- Transmits the pull of a hydraulic balancing cylinder from its piston to an eye.
- Datum: the rod's seat in the piston. The eye's face lies 385 mm from it.
- Piston: socket Ø36.04, 10 deep, with an O-ring, and a Ø17.5 hole for an M16 screw.
- Eye: M20 thread for a 70 mm stud, half of it in each part.
- The gland has a 36 × 46 × 7 rod seal. With the piston bottomed, its outer end is 307 mm from the datum.
- Greatest pull 41 kN, at 197 bar. Screw and stud are each tightened to 100 kN.
- Stroke in use 199 mm, many times an hour, under a vented bellows.
- 60 needed each year.

The seal wants a hard, smooth Ø36 surface, and a chromed one, because the vented bellows lets damp air in. Chrome on shafting already ground to size would add some 0.04 mm to the diameter and take up the play in the piston's socket. I therefore buy hardened piston-rod bar, sold ready chromed and finished to 36 f7, and saw it to length. The softer core takes the threads.

The piston end has an M16 thread, 34 mm deep. The eye end has M20, 39 mm deep, which leaves 4 mm beyond the stud's half.

Tightening the stud to 100 kN needs a firm grip on the rod, and a pipe wrench would ruin the sealing surface. Two flats, 32 mm across, therefore lie 345 to 367 mm from the piston end. Even with the piston bottomed they stay 38 mm outside the gland, so no seal meets their edges at work. Nor may it cross them at assembly: the gland's bore is only 0.06 mm wider than the rod, so no sleeve can cover their edges. The gland therefore goes on from the piston end, its seal led by a fitting cone, before the piston is screwed on.

The weakest section is at the flats, round the M20 hole. There 659 mm² remain, and 41 kN gives 62 MPa.

CAD program (build123d, mm):

```python
"""Piston rod."""

import math
from dataclasses import dataclass
from build123d import *

FLIP = Rot(180, 0, 0)
HERE = Location()
BREAK = 0.5
PITCH = {3: 0.5, 4: 0.7, 5: 0.8, 6: 1, 8: 1.25, 10: 1.5, 12: 1.75, 16: 2, 20: 2.5}


@dataclass
class Holes:
    """Like holes in one face, whose z points out of the metal. A tapped hole is drawn at its major diameter."""
    what: str
    face: Location
    spots: list
    d: float
    depth: float
    kind: str = "drill"  # drill, ream or tap
    through: bool = False
    seat: tuple = ()  # counterbore: diameter, depth
    fine: float = 0  # pitch of a fine thread
    mouth: float = 0  # depth of its countersink

    @property
    def pitch(self):
        return self.fine or PITCH[self.d]

    @property
    def sunk(self):
        return self.seat[1] if self.seat else 0

    @property
    def drill(self):
        return round(self.d - self.pitch + 0.01, 1) if self.kind == "tap" else self.d

    @property
    def drilled(self):
        return self.depth + (3 * self.pitch if self.kind == "tap" and not self.through else 0)


def tapped(what, face, spots, size, depth, through=False, fine=0):
    return Holes(what, face, spots, size, depth, "tap", through, fine=fine)


@dataclass
class Round:
    """A turned piece: its steps outside and inside as (diameter, from z, to z), rising."""
    outside: list
    inside: list = ()
    chamfer: float = BREAK

    @property
    def ends(self):
        return self.outside[0][1], self.outside[-1][2]


CENTRE = [(0, 0)]
ROD_D = 36
ROD_LONG = 385
PISTON_ROD = Round([(ROD_D, 0, ROD_LONG)])  # the gland's seal goes over its piston end on a fitting cone
STUD, ROD_FLATS = (20, 70), (32, ROD_LONG - 40, ROD_LONG - 18)  # the eye's stud; the flats that hold the rod against it: across, from, to
ROD_HOLES = [tapped("piston", FLIP, CENTRE, 16, 34), tapped("eye", Pos(0, 0, ROD_LONG), CENTRE, STUD[0], STUD[1] / 2 + 4)]


def outline(points):
    """A sketch through corners (x, y) or (x, y, radius)."""
    with BuildSketch() as sketch:
        Polygon(*[p[:2] for p in points], align=None)
        for x, y, *radius in points:
            if any(radius):
                fillet(sketch.vertices().sort_by_distance((x, y, 0))[0], radius[0])
    return sketch.sketch


def oblong(wide, high, radius, at=(0, 0)):
    x, y = at
    return outline([(x + a * wide / 2, y + b * high / 2, radius) for a, b in ((-1, -1), (1, -1), (1, 1), (-1, 1))])


def slab(sketch, low, high, at=HERE, draft=0, edge=0):
    """A sketch raised from low to high along the z of at, with draft and a rounded top edge."""
    with BuildPart() as part:
        with BuildSketch(Plane.XY.offset(low)):
            add(sketch)
        extrude(amount=high - low, taper=draft)
        if edge:
            fillet(part.faces().sort_by(Axis.Z)[-1].edges(), edge)
    return at * part.part


def spun(points, at=HERE):
    """A section (radius, z, corner radius) revolved about the z of at."""
    with BuildPart() as part:
        with BuildSketch(Plane.XZ):
            add(outline(points))
        revolve(axis=Axis.Z)
    return at * part.part


def drum(d, low, high, at=HERE, bore=0):
    return spun([(bore / 2, low), (d / 2, low), (d / 2, high), (bore / 2, high)], at)


def drilled(groups):
    """The rooms of groups of holes."""
    rooms = []
    for h in groups:
        steps = [h.seat] * bool(h.seat) + [(h.d, h.depth)] + [(h.drill, h.drilled)] * (h.drilled > h.depth)
        points = [(0, 0)]
        for d, depth in steps:
            points += [(d / 2, points[-1][1]), (d / 2, -depth)]
        if h.mouth:
            points[1:2] = [(h.d / 2 + h.mouth, 0), (h.d / 2, -h.mouth)]
        room = spun([*points, (0, points[-1][1])])
        rooms += [h.face * Pos(*spot) * room for spot in h.spots]
    return rooms


def section(piece):
    """The half section of a turned piece, with its outer corners chamfered: up the outside, down the inside."""
    low, high = piece.ends
    corners = [(d / 2, z) for d, *ends in piece.outside for z in ends]
    corners += [(d / 2, z) for d, *ends in reversed(piece.inside or [(0, low, high)]) for z in reversed(ends)]
    points = []
    for before, (r, z), after in zip(corners[-1:] + corners, corners, corners[1:] + corners[:1]):
        legs = [(p[0] - r, p[1] - z) for p in (before, after)]
        if (r > 8 or r and z in piece.ends) and legs[0][0] * legs[1][1] < legs[0][1] * legs[1][0]:
            size = min(piece.chamfer, *(math.hypot(*leg) / 3 for leg in legs))
            points += [(r + size * a / math.hypot(a, b), z + size * b / math.hypot(a, b)) for a, b in legs]
        else:
            points.append((r, z))
    return points


def turned(piece, holes=(), grooves=()):
    """A turned piece with its holes, and with grooves (diameter, from, to) outside or inside."""
    with BuildPart() as part:
        with BuildSketch(Plane.XZ):
            Polygon(*section(piece), align=None)
        revolve(axis=Axis.Z)
        for d, low, high, inside in grooves:
            add(drum(d, low, high) if inside else drum(2 * d, low, high, bore=d), mode=Mode.SUBTRACT)
        if holes:
            add(drilled(holes), mode=Mode.SUBTRACT)
    return part.part


with BuildPart() as part:
    add(turned(PISTON_ROD, ROD_HOLES))
    add([slab(oblong(4, ROD_D, 0, (side * (ROD_FLATS[0] / 2 + 2), 0)), *ROD_FLATS[1:]) for side in (-1, 1)], mode=Mode.SUBTRACT)

result = part.part
```
